- First gear of a servo's reduction, carried by the motor's shaft.
- Shaft: Ø1.5 mm, knurled, ending 1.9 mm above the motor's face. A pilot boss fills the first 0.5 mm.
- It drives a hardened wheel at 8.6 mm centres: 49 teeth, module 0.3, 20°, profile shift −0.92, tip Ø14.75, thinned by 0.02. The wheel's face lies 0.8 to 1.8 mm above the motor's face, and its end play lets it rise by 0.15 mm.
- Reduction at least 5.4:1.
- 20,500 rpm unloaded; 35 mN·m at stall.
- The motor goes in with the pinion fitted, through a Ø6 mm hole.
- Greased, in a closed case. 3,000 a year.

With 49 teeth on the wheel, 5.4:1 leaves nine here. So few teeth would be undercut, and a profile shift of +0.6 prevents that. The tip comes to Ø3.58, which passes the Ø6 hole easily.

The shaft is too short for a screw or a collar, so the pinion is pressed over the knurl with a 1.45 mm bore. Only 0.43 mm of metal is left under the teeth. A hardened ring that thin could crack when pressed on, so the part stays in 42CrMo4 as sold, about 30 HRC. The load allows it: 35 mN·m on a 1.27 mm base radius is 28 N.

It is turned, bored and hobbed. The face is 1.3 mm wide and, with the wheel down, covers its 1 mm with 0.2 mm to spare below and 0.1 above, so small errors in pressing don't narrow the mesh. When the wheel rises by its 0.15 mm of play, it stands 0.05 mm above the pinion: 0.95 mm still mesh, less whatever the pinion is pressed too low.

CAD program (build123d, mm):

```python
"""Motor pinion.

Its lower face is z = 0, which lies 0.6 mm above the motor's face. The z in the gear's data, 22.8, is its height in the servo and isn't used here.
"""

import math
from collections import namedtuple
from build123d import *

MOTOR_PINION_BORE = 1.45
Gear = namedtuple("Gear", "module teeth shift tip thinning z width")
PRESSURE_ANGLE = 20
MOTOR_PINION = Gear(0.3, 9, 0.6, 3.58, 0.02, 22.8, 1.3)


def root_d(gear):
    return gear.module * (gear.teeth - 2.5 + 2 * gear.shift)


def base_r(gear):
    return gear.module * gear.teeth / 2 * math.cos(math.radians(PRESSURE_ANGLE))


def on_flank(gear, r, side):
    """The point at that radius on one side of the tooth on +x. Under the base circle the flank is radial."""
    alpha, roll = math.radians(PRESSURE_ANGLE), math.acos(min(base_r(gear) / r, 1))
    half = (math.pi / 2 + 2 * gear.shift * math.tan(alpha) - gear.thinning / gear.module) / gear.teeth + math.tan(alpha) - alpha - math.tan(roll) + roll
    return Vector(r * math.cos(half), side * r * math.sin(half))


def gear_outline(gear):
    """Involute teeth, one of them on +x."""
    base, root_r, tip_r = base_r(gear), root_d(gear) / 2, gear.tip / 2
    with BuildSketch() as tooth:
        with BuildLine():
            for side in (-1, 1):
                Spline([on_flank(gear, base + (tip_r - base) * (k / 5) ** 2, side) for k in range(6)])
            ThreePointArc(on_flank(gear, tip_r, -1), (tip_r, 0), on_flank(gear, tip_r, 1))
            Polyline(*[on_flank(gear, r, side) for r, side in ((base, -1), (root_r - gear.module, -1), (root_r - gear.module, 1), (base, 1))])
        make_face()
    with BuildSketch() as sketch:
        Circle(root_r)
        with PolarLocations(0, gear.teeth):
            add(tooth.sketch)
    return sketch.sketch


with BuildPart() as pinion:
    extrude(gear_outline(MOTOR_PINION), MOTOR_PINION.width)
    Hole(MOTOR_PINION_BORE / 2)

result = pinion.part
```
